A hand-cranked screw moves this rack, which turns the shaft that racks a circuit breaker in and out. Positions are for "connected": x from the middle, y from the cradle's front, z from the floor's underside.

The rack slides on the floor's top, z 3, rearward by 27.5 to test and 36.6 to disconnected. It meshes with a pinion at (y,z) = (216,31): module 1.5, 28 teeth, 20°, 20 wide. The screw's nut sits on top from y 62 to 78, with M5 screws at x ±10.5, y 70. A bracket leaves a gate 30.4 wide, up to z 11.8.

A fixed 8 mm stud at y 160 must guide the rack and stop it at both ends. A lock bar, 5 thick, enters from the right at y 46.7 in all three positions; its tip reaches x 12.5, z 4 to 11.5.

The pinion takes 55 N m. Cranking against the lock gives 4.2 kN. Greased; 20,000 a year.

The land between the last two notches decides the steel. It is 9.1 − 5.4 = 3.7 thick, and cranking against the lock puts 4.2 kN on it, on average 1.45 from its root: 6 × 4200 × 1.45/(8.5 × 3.7²) = 314 MPa. The teeth bear less. The pinion's 55 N m at 21 mm radius is 2.6 kN. With all of it on the tip of one tooth, 3.6 thick at the root, bending is 6 × 2600 × 3.4/(20 × 3.6²) = 205 MPa. Plain S235 would yield at the land and has little to spare at the teeth. Normalised C45, at about 340 MPa, would only just hold the land, so I use cold-drawn C45, which yields at about 500.

The blank is sawn 222 long from 30 × 10 flat bar and milled to 8.5 high. The width runs in the 30.4 gate, and the height follows from the pinion's centre. Slot and notches are milled, then the teeth cut: 13 gaps for a travel of 7.8 pitches, which leaves some at each end for the mesh.

The slot is 8.2 wide and 44.6 long, the stud's 8 plus 36.6 of travel, so its ends are the stops.

Three notches, 5.4 wide and 2.7 deep, take the lock bar at y 46.7, 19.2 and 10.1. Only 1.4 mm of steel stands in front of the last. There the slot's end meets the stud before that lip is loaded.

CAD program (OpenSCAD, mm):

```openscad
// Rack. Three notches in its edge take the lock bar; the slot's ends stop it.

$fn = 96;
eps = 0.01;

SIDES = [-1, 1];

function polar(centre, radius, angle) = centre + radius * [cos(angle), sin(angle)];

function bearing(start, end) = atan2(end[1] - start[1], end[0] - start[0]);

function dist(a, b) = norm(b - a);

function swung(point, centre, angle) = polar(centre, dist(centre, point), bearing(centre, point) + angle);

// Where two links from a and b meet: left of the line a to b (hand 1) or right of it (-1).
function elbow(a, reach_a, b, reach_b, hand) =
    let (span = dist(a, b))
    polar(a, reach_a, bearing(a, b)
        + hand * acos((pow(reach_a, 2) + pow(span, 2) - pow(reach_b, 2)) / (2 * reach_a * span)));

SHEET = 3;
RACKED = 60;
TEST = 48;
BRACKET_Y = 40;
BRACKET_T = 4;
LOCK_Y = BRACKET_Y + BRACKET_T + 0.2;
LOCK_T = 5;
CROSS_SHAFT = [216, 31];
CROSS_CRANK = 33;
RACKING_CAM = [249, 308];
RELEASE_SWING = 14;  // at disconnected the racking cams turn on so far, and lift their hooks off the studs
CAM_PIN = polar(RACKING_CAM, 42, 12);
CRANK_SET = bearing(CROSS_SHAFT, CAM_PIN) + 2;  // connected, the cranks stand 2 degrees from dead centre with their links, so a short circuit's thrust can't turn them
CRANK_PIN = polar(CROSS_SHAFT, CROSS_CRANK, CRANK_SET);
FOLLOWER = [246, 252];
MODULE = 1.5;
TEETH = 28;
PITCH_R = MODULE * TEETH / 2;
RACK_HALF = 15;
RACK_Y = [6, 228];
RACK_Z = [SHEET, CROSS_SHAFT[1] - PITCH_R + MODULE];
RACK_GAPS = [-10:2];
RACK_NOTCH = [2.7, LOCK_T + 0.4];
RACK_BACKLASH = 0.12;
RACK_STUD_Y = 160;
NUT_Y = [62, 78];
NUT_SCREWS = [for (s = SIDES) [s * 10.5, (NUT_Y[0] + NUT_Y[1]) / 2]];

// How far the rack has gone when the breaker is so far out, and the cams have turned so much further.
function rack_travel(out, further = 0) =
    let (
        turn = bearing(RACKING_CAM, FOLLOWER - [out, 0]) - bearing(RACKING_CAM, FOLLOWER) - further,
        pin = elbow(CROSS_SHAFT, CROSS_CRANK, swung(CAM_PIN, RACKING_CAM, turn), dist(CRANK_PIN, CAM_PIN), 1),
        crank = (bearing(CROSS_SHAFT, pin) + 360) % 360 - CRANK_SET
    )
    round(crank * PI / 180 * PITCH_R * 10) / 10;

RACK_TEST = rack_travel(TEST);
RACK_OUT = rack_travel(RACKED, RELEASE_SWING);
NOTCHES_Y = [for (travel = [0, RACK_TEST, RACK_OUT]) LOCK_Y + LOCK_T / 2 - travel];

top = RACK_Z[1];
slope = tan(20);
pitch = PI * MODULE;
wide = pitch / 4 + RACK_BACKLASH / 2 + MODULE * slope;
narrow = pitch / 4 + RACK_BACKLASH / 2 - 1.25 * MODULE * slope;

// Two round ends and their tangents: a link, a lever or a slot.
module arm(a, width, b) {
    hull()
        for (end = [a, b])
            translate(end) circle(d = width);
}

module blank() {
    translate([-RACK_HALF, RACK_Y[0], RACK_Z[0]])
        cube([2 * RACK_HALF, RACK_Y[1] - RACK_Y[0], RACK_Z[1] - RACK_Z[0]]);
}

module gap() {
    rotate([90, 0, 90])
        linear_extrude(height = 2 * (RACK_HALF + eps), center = true)
            polygon([
                [-wide, top + eps],
                [-wide, top],
                [-narrow, top - 2.25 * MODULE],
                [narrow, top - 2.25 * MODULE],
                [wide, top],
                [wide, top + eps]
            ]);
}

module openings() {
    for (y = NOTCHES_Y)
        translate([RACK_HALF, y]) square([2 * RACK_NOTCH[0], RACK_NOTCH[1]], center = true);
    arm([0, RACK_STUD_Y - 0.1], 8.2, [0, RACK_STUD_Y - RACK_OUT + 0.1]);
    for (centre = NUT_SCREWS)
        translate(centre) circle(d = 5);
}

difference() {
    blank();
    for (k = RACK_GAPS)
        translate([0, CROSS_SHAFT[0] + k * pitch, 0]) gap();
    translate([0, 0, RACK_Z[0] - eps])
        linear_extrude(height = RACK_Z[1] - RACK_Z[0] + 2 * eps)
            openings();
}
```
